Turning this piece by 105° must raise a mower's blade unit by 40 mm, evenly, and lower it again. Seen from above, clockwise is up.

It turns on a fixed upright tube, 68.6 mm across at the foot and slightly narrower above, and stands on a flat pad. Take the pad as z 0. An idler drives it: 30 teeth, module 2, 20° pressure angle, 8.3 mm wide, centre 90 mm away. A flange on the idler passes over your teeth at z 8.3 and reaches in to radius 55.5.

Three lugs of the blade unit stick out through the tube, 120° apart, as far as radius 39. They are 4.4 mm wide and round underneath. At the lowest setting their undersides are at z 11.

The unit weighs 12 N and may jolt with twice that. Limit the turn at both ends. Grease is unwelcome, since the boards are close by. 40,000 a year.

The centre distance fixes the wheel: 90 mm at module 2 with 30 teeth on the idler leaves 60 teeth. Three lugs share the circle, so each ramp has less than 120°, and 105° just fits.

On top of the gear stands a thin drum round the tube, about 48 mm tall and 2 to 3 mm thick. Three helical ramps are cut into its edge. A rise of 40 mm over 64 mm of arc is a slope of 32°. At 21.8 mm of rise per radian, 12 N asks for 0.26 N m plus friction. The unit can slide back down, so something outside this piece has to hold the setting.

Between the ramps three pegs about 4 mm wide are left standing. They stop the lugs just past either end of the travel.

Acetal runs dry against both tube and lugs. The gear's web is 3 mm thick with twelve ribs, which keeps the toothed rim round as it cools. One mould half forms teeth and drum together, so they run true to each other.

CAD program (CadQuery, mm):

```python
"""Cam gear. Three ramps on a drum carry the lugs of the blade unit's cup; the pegs left between them end the travel."""

import math
import cadquery as cq

SLIGHT = 0.6
GUIDE_TUBE = dict(foot=104, top=176, bore=30.75, outside=34.3)
CUT_LOW = 20
CUT_HIGH = 60
LEVELS = 8
CUP_Z = 32
CUP_H = 82
CUP_DRAFT = SLIGHT
CUP_LUG_W = 4.4
CUP_LUG_H = 7
KNOB_STEP = 45
MODULE, BACKLASH, GEAR_Z, GEAR_W = 2, 0.3, 116, 8
PINION_TEETH = 20
CAM_TEETH = 60
RAMP_R, RAMP_T, RAMPS = 35.2, 2.6, 3
RAMP_TURN = KNOB_STEP * (LEVELS - 1) * PINION_TEETH / CAM_TEETH
LUG_LOW_Z = CUT_LOW + CUP_Z + CUP_H - CUP_LUG_H


def tan(degrees):
    return math.tan(math.radians(degrees))


def polar(r, degrees):
    return r * math.cos(math.radians(degrees)), r * math.sin(math.radians(degrees))


def turned(profile):
    """An outline of (radius, z), revolved about z."""
    return cq.Workplane("XZ").polyline(profile).close().revolve(360, (0, 0), (0, 1))


def gear_outline(teeth):
    """Involute spur teeth of 20 degrees, one of them on +x."""
    pitch = MODULE * teeth / 2
    base, root, tip = pitch * math.cos(math.radians(20)), pitch - 1.25 * MODULE, pitch + MODULE
    involute = lambda r: math.degrees(math.tan(math.acos(base / r)) - math.acos(base / r))
    half = lambda r: math.degrees((math.pi * MODULE - BACKLASH) / 4 / pitch) + involute(pitch) - involute(max(r, base))
    radii = [root + (tip - root) * f for f in (0, 0.3, 0.55, 0.8, 1)]
    outline = cq.Workplane("XY").moveTo(*polar(root, -half(root)))
    for k in range(teeth):
        at, step = 360 * k / teeth, 360 / teeth
        outline = (
            outline
            .spline([polar(r, at - half(r)) for r in radii[1:]], includeCurrent=True)
            .threePointArc(polar(tip, at), polar(tip, at + half(tip)))
            .spline([polar(r, at + half(r)) for r in radii[-2::-1]], includeCurrent=True)
            .threePointArc(polar(root, at + step / 2), polar(root, at + step - half(root)))
        )
    return outline.close()


def ramp_z(angle):
    """The ramp's face at its inner edge, angle along it from where the lug lies lowest."""
    rise = (CUT_HIGH - CUT_LOW) / RAMP_TURN
    slope = math.degrees(rise) / (RAMP_R - 0.2)
    return LUG_LOW_Z - GEAR_Z + CUP_LUG_W / 2 * (1 - math.hypot(1, slope)) + rise * angle


bore, root = GUIDE_TUBE["outside"] + 0.25, MODULE * (CAM_TEETH / 2 - 1.25)
lug = math.degrees((CUP_LUG_W / 2 + 0.25) / RAMP_R)
start, end, high = -lug - 0.3, RAMP_TURN + lug + 0.3, ramp_z(RAMP_TURN) + 5.5
lean = (high - GEAR_W) * tan(CUP_DRAFT)
inside, outside = RAMP_R + 0.2, RAMP_R + RAMP_T - 0.2

gear = (
    gear_outline(CAM_TEETH).extrude(GEAR_W)
    .cut(cq.Workplane("XY").circle(bore).extrude(GEAR_W, taper=SLIGHT))
    .cut(turned([(outside + lean + 0.2, 3), (root - 2.4, 3), (root - 2.2, GEAR_W), (outside + lean, GEAR_W)]))
)

rib_h = GEAR_W - 1 - 2
ribs = (
    cq.Workplane("XY", origin=(0, 0, 2))
    .polarArray((RAMP_R + root) / 2, 0, 360, 12)
    .rect(root - RAMP_R - 2, 1.8 + 2 * rib_h * tan(SLIGHT))
    .extrude(rib_h, taper=SLIGHT)
)
gear = gear.union(ribs)

drum = turned([(inside - lean, GEAR_W), (outside + lean, GEAR_W), (outside, high), (inside, high)])
sections = []
for k in range(9):
    angle = start + (end - start) * k / 8
    leaning = cq.Plane((RAMP_R + RAMP_T / 2, 0, ramp_z(angle)), (1, 0, 0), (0, -1, tan(0.7) * (k / 4 - 1)))
    section = cq.Workplane(leaning).rect(RAMP_T + 4, 70, centered=(True, False)).val()
    sections.append(section.rotate(cq.Vector(0, 0, 0), cq.Vector(0, 0, 1), angle))
above_ramp = cq.Workplane(obj=cq.Solid.makeLoft(sections))
for k in range(RAMPS):
    drum = drum.cut(above_ramp.rotate((0, 0, 0), (0, 0, 1), 360 * k / RAMPS))

result = gear.union(drum)
```
